A 1.4 kg robot car for classroom floors runs on four of these, and steers by scrubbing them sideways. It needs grip and low weight: at most 35 g each.

The hub it fits, measured from the tyre's mid-plane, outboard positive:

- Seat 28.4 mm across, from -9 to +5.5 mm.
- Outboard of the seat, a face 30 mm across.
- Inboard, a step that reaches 36.4 mm across between -11 and -14.5 mm.
- Four keys along the seat, 1.6 mm wide and 0.6 mm high.

The axle runs 35.5 mm above the floor. Load is 3.4 N a wheel, plus up to 2.8 N sideways at the floor; torque up to 0.12 N m. Keep within 16 mm of the mid-plane on either side. The tyre must go on by hand, without glue. 4,000 a year.

A solid ring of this size would weigh about 90 g, so the tyre is hollow, with 2 mm walls, at about 29 g. Natural rubber grips well and stretches far, which the shape needs.

The sleeve fills the seat between face and step, which hold it against the side push. Its bore is 28.1 mm, so it is stretched by 0.15 mm on the radius. Four grooves take the keys: 0.12 N m at 14.5 mm is 8 N, 2 N a key. The inboard wall has a 36.1 mm hole and grips the step. Between wall and sleeve the air space is open, and there the mould's core comes out.

The mould is a compression mould split at the crown's seam. The wall's edge must stretch from a radius of 18 to 33 mm over the core, about 80%, so the first mouldings need watching.

Each shoulder has fifteen U-shaped lugs, half a pitch out of step with the other side. They stand 0.5 mm above the crown's middle, so the car runs on them, and are low enough to strip from the mould.

CAD program (CadQuery, mm):

```python
"""Tyre. A hollow rubber ring, open on the inboard side between its sleeve and its bead. Grooves in the sleeve take the hub's keys."""

import cadquery as cq

tyre_r, tyre_half, tyre_wall = 35.5, 13, 2  # over the lugs
crown_r, shoulder, sidewall_r, crown_fall = 35, (33.5, 10), 30.5, 0.03
well_r, well_lip = 15.6, 3.5
seat_r, seat_top, seat_end, flange_slope = 14.2, 5.5, -9, 0.1  # the tyre's sleeve sits between the hub's face and its step
step_r = 18.2
tyre_stretch = 0.15  # on the radius, at the seat and at the step
key_count, key_d, key_h = 4, 1.6, 0.6
lug_count, lug_h, lug_l = 15, 0.7, 10.4
finger_w, finger_from, finger_to = 3.2, 2.5, 8.5
seam_w, seam_h = 0.4, 0.15
pip_d, pip_rise, shoulder_pip, side_pip_r, side_pip_count = 0.9, 0.3, (32, 12.1), 20, 4
flange_z = seat_top + flange_slope
sleeve_r, bead_r = seat_r - tyre_stretch, step_r - tyre_stretch
key_r = seat_r + key_h - key_d / 2


def tangent_arc(start, end, tangent):
    """The middle point of the arc that leaves start along tangent and runs to end, and the arc's tangent at end."""
    start, end = cq.Vector(*start), cq.Vector(*end)
    chord = end - start
    along, leave = chord.normalized(), cq.Vector(*tangent).normalized()
    cosine = leave.dot(along)
    middle = (start + end) * 0.5 + (leave - along * cosine) * (chord.Length / 2 / (1 + cosine))
    arrive = along * (2 * cosine) - leave
    return (middle.x, middle.y), (arrive.x, arrive.y)


def turned(shape, angle):
    """The shape, turned about the axle."""
    return shape.rotate(cq.Vector(0, 0, 0), cq.Vector(0, 0, 1), angle)


def tyre_section():
    """The tyre's cross-section as a solid: the tread, mirrored about the seam, both sidewalls, the outboard well and the bore."""
    edge_end = (sidewall_r, tyre_half - 0.4)
    crown, tangent = tangent_arc((crown_r, 0), shoulder, (-crown_fall, 1))
    edge, _ = tangent_arc(shoulder, edge_end, tangent)
    outline = (
        cq.Workplane("XZ")
        .moveTo(crown_r, 0)
        .threePointArc(crown, shoulder)
        .threePointArc(edge, edge_end)
        .lineTo(well_r + 0.3, tyre_half)
        .lineTo(well_r, flange_z)
        .lineTo(sleeve_r, seat_top)
        .lineTo(sleeve_r, -tyre_half)
        .lineTo(sidewall_r, -edge_end[1])
        .threePointArc((edge[0], -edge[1]), (shoulder[0], -shoulder[1]))
        .threePointArc((crown[0], -crown[1]), (crown_r, 0))
        .close()
    )
    lip = outline.vertices(cq.selectors.NearestToPointSelector((well_r, 0, tyre_half))).vals()
    wire = outline.val().fillet2D(well_lip, lip)
    return cq.Workplane("XZ").newObject([wire]).toPending()


def tyre_lug():
    """A U of two fingers that point at the seam, and a bar that runs out over the shoulder. The car stands on the fingers."""
    top_end = (shoulder[0] + lug_h, shoulder[1] + 0.2)
    edge_end = (sidewall_r + 0.3, tyre_half - 0.3)
    top, tangent = tangent_arc((tyre_r, finger_from), top_end, (-crown_fall, 1))
    edge, _ = tangent_arc(top_end, edge_end, tangent)
    ring = (
        cq.Workplane("XZ")
        .moveTo(tyre_r, finger_from)
        .threePointArc(top, top_end)
        .threePointArc(edge, edge_end)
        .lineTo(sidewall_r - 1, tyre_half - 1)
        .lineTo(sidewall_r - 1, 0)
        .lineTo(tyre_r, 0)
        .close()
        .revolve(360, (0, 0, 0), (0, 1, 0))
    )
    outer, inner = lug_l / 2, lug_l / 2 - finger_w
    low = finger_from + 0.05
    plan = (
        cq.Workplane("YZ")
        .polyline([
            (-outer, low), (-inner, low), (-inner, finger_to), (inner, finger_to),
            (inner, low), (outer, low), (outer, low + tyre_half), (-outer, low + tyre_half),
        ])
        .close()
        .extrude(2 * tyre_r)
        .edges("|X")
        .edges("<Z")
        .fillet(finger_w / 2 - 0.1)
    )
    return ring.intersect(plan).val()


def vent_pip(r, z):
    """The stub that a vent of the mould leaves; its top lies pip_rise above z."""
    height = 1.3
    return cq.Solid.makeCone(pip_d / 2 + 0.1, pip_d / 2, height, cq.Vector(r, 0, z + pip_rise - height))


def tyre_skin():
    """The tyre as a solid: what the mould's cavity holds."""
    lug = tyre_lug()
    between_lugs, on_sidewall = vent_pip(*shoulder_pip), vent_pip(side_pip_r, tyre_half - 0.1)
    seam = (
        cq.Workplane("XZ")
        .polyline([(crown_r - 0.1, -seam_w), (crown_r + seam_h, 0), (crown_r - 0.1, seam_w)])
        .close()
        .revolve(360, (0, 0, 0), (0, 1, 0))
    )
    features = [turned(feature, (k + step) * 360 / lug_count) for feature, step in ((lug, 0), (between_lugs, 0.5)) for k in range(lug_count)]
    features += [turned(on_sidewall, (k + 0.5) * 360 / side_pip_count) for k in range(side_pip_count)]
    half = cq.Workplane("XY").newObject(features)
    other_half = half.rotate((0, 0, 0), (1, 0, 0), 180).rotate((0, 0, 0), (0, 0, 1), 180 / lug_count)
    return (
        tyre_section()
        .revolve(360, (0, 0, 0), (0, 1, 0))
        .union(seam)
        .union(half.add(other_half))
    )


cavity = tyre_section().offset2D(-tyre_wall).revolve(360, (0, 0, 0), (0, 1, 0))
opening = cq.Workplane("XY", origin=(0, 0, seat_end)).circle(bead_r).extrude(-tyre_half)
keys = (
    cq.Workplane("XY")
    .polarArray(key_r, 0, 360, key_count)
    .circle(key_d / 2)
    .extrude(tyre_half, both=True)
)
tyre = tyre_skin().cut(cavity).cut(opening).cut(keys)

result = tyre
```
